- Job: the visible foot between a floor lamp's stem and its flat base. It should lead the eye from the narrow stem out to the plate.
- Above: a brass ball with a flat 22.6 mm across, square to the stem axis.
- Below: a flat brass plate 2.28 mm thick, whose nearest edge is 50.5 mm from the axis. The cover beneath is backed by a solid pad 50 mm across, on the same axis.
- Through the middle: an M16 x 1.5 nipple that clamps the stack.
- Load: 26 N·m of bending from the stem, on top of the clamping.
- Dry rooms; antique brass look.
- Quantity: 400 a year.

The ring has to pass 26 N·m from a 22.6 mm flat into thin plate. It widens to 49 mm at the bottom, which stays just inside the 50 mm pad, so the clamping force runs straight down into solid metal. The contact area grows from about 187 mm² at the ball to 1,670 mm² on the plate. To keep the ball from rocking on the ring, the clamping must hold the joint shut all round. For a ring-shaped contact the lever is (D² + d²) / 8D, which is 4.33 mm at the ball, so it takes about 26 N·m / 4.33 mm = 6.0 kN; the wider foot has a lever of 6.82 mm and needs only 3.8 kN on the plate. The joint at the ball sets the clamping.

It is turned from free-cutting brass bar, C360, in one profile: a 1 mm upright rim, a shallow R30 dome, then an R4.5 cove up to a neck of exactly 22.6 mm, so ball and ring meet without a step. The height is 9.5 mm. A 16.5 mm hole clears the nipple.

CAD program (FreeCAD, mm):

```python
"""Foot ring."""

import math

import FreeCAD as App
import Part
from FreeCAD import Vector

STEM_HOLE = 16.5
RING_D, RING_H, RING_RIM, RING_DOME_R, RING_COVE_R = 49, 9.5, 1, 30, 4.5
RING_KNEE, RING_NECK_D = (14.5, 5.5), 22.6


def radius_arc(start, end, radius):
    """Minor arc in the XZ plane, bulging left of travel for a positive radius."""
    chord = end - start
    half = chord.Length / 2
    sag = math.copysign(abs(radius) - math.sqrt(radius**2 - half**2), radius)
    left = Vector(-chord.z, 0, chord.x).normalize()
    middle = (start + end) * 0.5 + left * sag
    return Part.Arc(start, middle, end).toShape()


neck = Vector(RING_NECK_D / 2, 0, RING_H)
rim = Vector(RING_D / 2, 0, RING_RIM)
knee = Vector(RING_KNEE[0], 0, RING_KNEE[1])

outline = Part.makePolygon([
    neck,
    Vector(STEM_HOLE / 2, 0, RING_H),
    Vector(STEM_HOLE / 2, 0, 0),
    Vector(RING_D / 2, 0, 0),
    rim,
])
dome = radius_arc(rim, knee, -RING_DOME_R)
cove = radius_arc(knee, neck, RING_COVE_R)

profile = Part.Face(Part.Wire(outline.Edges + [dome, cove]))
result = profile.revolve(Vector(0, 0, 0), Vector(0, 0, 1), 360)

Part.show(result)
```
